An energy chain 50 mm thick carries cables to a swivelling wheel unit. Its outer run lies on a flat shelf round the swivel axis, with its centreline at a radius of 499 mm. Design the fence that stops this run from creeping outward. All angles are about the swivel axis: the shelf starts at -125°, and the chain's fixed end bracket is centred at 45°, with corners out to a radius of 523.6 mm. The shelf's top is 468 mm above the floor, and ribs pass overhead at 540. Flat cross walls stand 530 mm from the axis. The fence feels only the sideways push of a chain and cables that weigh a few kilograms. Dust and splashes get in. Quantity: 80 a year.

There are only 6 mm between the outside of the chain and the cross wall, so the fence has to be thin sheet. A 3 mm strip with an inside radius of 524 mm just clears the bracket's corners and leaves 3 mm to the wall.

It is 50 mm high, the full thickness of the chain, so the links can't climb over it. Its top lies at 518 mm, 22 mm below the ribs.

The arc covers 169°, from -124° to the middle of the bracket, where the chain is held anyway. The developed length is about 1,550 mm. A laser-cut strip rolled to one radius needs no tooling. I choose S355 so that it welds to the shelf and is painted with the frame.

CAD program (build123d, mm):

```python
"""Trough wall. z = 0 is the shelf's top. The arc is drawn from 0° to 169°, and is turned by -124° about the swivel axis into its place."""

from build123d import *

TRAY_T = 3
DRUM_H = 50
CHAIN_ANCHOR = 45
TROUGH_ANGLES = (-125, 100)
TROUGH_WALL_R = 524
TROUGH_WALL_ARC = CHAIN_ANCHOR - TROUGH_ANGLES[0] - 1


def half_section(outside, inside=None):
    """Half of a turned piece's section, from its outlines of (diameter, z)."""
    inside = inside or [(0, outside[0][1]), (0, outside[-1][1])]
    with BuildSketch(Plane.XZ) as section:
        Polygon(*[(d / 2, z) for d, z in outside + inside[::-1]], align=None)
    return section.sketch


def band(inner, outer, z0, z1):
    return half_section([(outer, z0), (outer, z1)], [(inner, z0), (inner, z1)])


with BuildPart() as wall:
    revolve(band(2 * TROUGH_WALL_R, 2 * (TROUGH_WALL_R + TRAY_T), 0, DRUM_H), Axis.Z, TROUGH_WALL_ARC)

result = wall.part
```
